A wall is needed across the welded steel body of a shrink wrapping machine, between a hot-air oven and the electrical bay. With y from the front wall's outer face and z from the floor's underside, it fills y 1.5 to 623.5 and z 1.5 to 301.5; the upper inside corners have a 1.5 mm radius. A heater plate 50 wide and 175 high, centred at y 506, z 173, must be drawn out through it. An 8 mm thick pad under the deck, y 553 to 622, crosses the wall and passes up to 1.4 kN into it. Cables cross in grommets for 16 mm holes at y 20 and y 590, both z 13. A 14 mm conduit, already fixed on the floor, crosses at y 331. Two M4 cable-clamp studs stand at y 32.5, z 103 and 223. 300 a year.

The wall is welded in all round, so I cut it from the same kind of low-carbon sheet as a body shell, 1.5 mm thick. It is flat, and the laser makes every opening in one go.

The heater window is 60 x 185 mm, 5 mm clear of the plate on every side, with 5 mm corner radii. The upper rear corner is notched 8 mm deep, so the pad sits on the sheet's edge with its top against the deck. At 1.4 kN the edge carries 1,400 / (69 x 1.5) = 14 MPa, so it needs no flange there.

The conduit's opening is a 14.5 mm slot that runs out through the bottom edge. The wall and the floor with its conduit can then be brought together vertically; a closed hole would have to be threaded over the tube. Two 16 mm holes take the grommets, and two 4 mm holes the pressed-in studs. Powder coat goes on after welding, with the stud threads masked.

The part in FreeCAD (millimetres):

```python
"""Bulkhead."""

import FreeCAD as App
import Part
from FreeCAD import Vector

X = Vector(1, 0, 0)
DEPTH = 625
CASTOR_H = 107
BASE_H = 45
BASE_TOP = CASTOR_H + BASE_H
COLUMN_W = 60
COLUMN_H = 335
BODY_T = FLOOR_T = 1.5
FLOOR, DECK = BASE_TOP + COLUMN_H + COLUMN_W, 850
UNDER_DECK, FLOOR_TOP = DECK - BODY_T, FLOOR + FLOOR_T
BODY_AT = Vector(0, 0, FLOOR)
CLAMP_HOLE = 16
FRONT_PASS, REAR_PASS = (20, 560), (590, 560)  # cables through the bulkhead
MID_Y = 268  # the conduit's y is measured from here
FAN_GLAND_AT = (30, 63)
HEATER_Y = 506
HEATER_Z = 720
HEATER_PLATE = (50, 175, 2)
SUPPORT_Y = (553, 622)
HINGE_PAD_T = 8
CONDUIT_D = 14
CONDUIT_AT = (MID_Y + FAN_GLAND_AT[1], FLOOR_TOP + CONDUIT_D / 2)
CLIP_REACH = 11
MAGNET_PAIR_D = 3
MAGNET_CLIPS_Z = (770, 650)  # cushioned clamps, in the hot chamber


def panel(y0, y1, z0, z1):
    """A rectangle between limits, as thick as the sheet."""
    return Part.makeBox(BODY_T, y1 - y0, z1 - z0, Vector(0, y0, z0))


def corners(shape):
    """The edges that run through the sheet."""
    return [e for e in shape.Edges if e.BoundBox.XLength > BODY_T / 2]


def centred(y, z, width, height, radius):
    shape = panel(y - width / 2, y + width / 2, z - height / 2, z + height / 2)
    return shape.makeFillet(radius, corners(shape))


def slot(y, z, bottom, width):
    """A slot with a round top about a centre, open at the bottom."""
    r = width / 2
    left, right = Vector(0, y - r, z), Vector(0, y + r, z)
    low_left, low_right = Vector(0, y - r, bottom), Vector(0, y + r, bottom)
    wire = Part.Wire([
        Part.Arc(left, Vector(0, y, z + r), right).toShape(),
        Part.makeLine(right, low_right),
        Part.makeLine(low_right, low_left),
        Part.makeLine(low_left, left),
    ])
    return Part.Face(wire).extrude(X * BODY_T)


def holes(d, centres):
    return [Part.makeCylinder(d / 2, BODY_T, Vector(0, y, z), X) for y, z in centres]


# The inside of the body, from front wall to rear wall and from floor to deck
sheet = panel(BODY_T, DEPTH - BODY_T, FLOOR_TOP, UNDER_DECK)
sheet = sheet.makeFillet(BODY_T, [e for e in corners(sheet) if e.CenterOfMass.z > FLOOR_TOP + 1])

heater = centred(HEATER_Y, HEATER_Z, HEATER_PLATE[0] + 10, HEATER_PLATE[1] + 10, 5)

# seat of the hinge pad
seat = panel(SUPPORT_Y[0] - 0.5, DEPTH, UNDER_DECK - HINGE_PAD_T, DECK)
seat = seat.makeFillet(0.5, corners(seat))

conduit = slot(CONDUIT_AT[0], CONDUIT_AT[1], FLOOR, CONDUIT_D + 0.5)

# The centres of the cable clamps' studs
stud_y = FRONT_PASS[0] + CLIP_REACH + MAGNET_PAIR_D / 2
studs = [(stud_y, z) for z in MAGNET_CLIPS_Z]

for tool in [heater, seat, conduit] + holes(CLAMP_HOLE, [FRONT_PASS, REAR_PASS]) + holes(4, studs):
    sheet = sheet.cut(tool)

result = sheet.removeSplitter().translated(-BODY_AT)
Part.show(result)
```
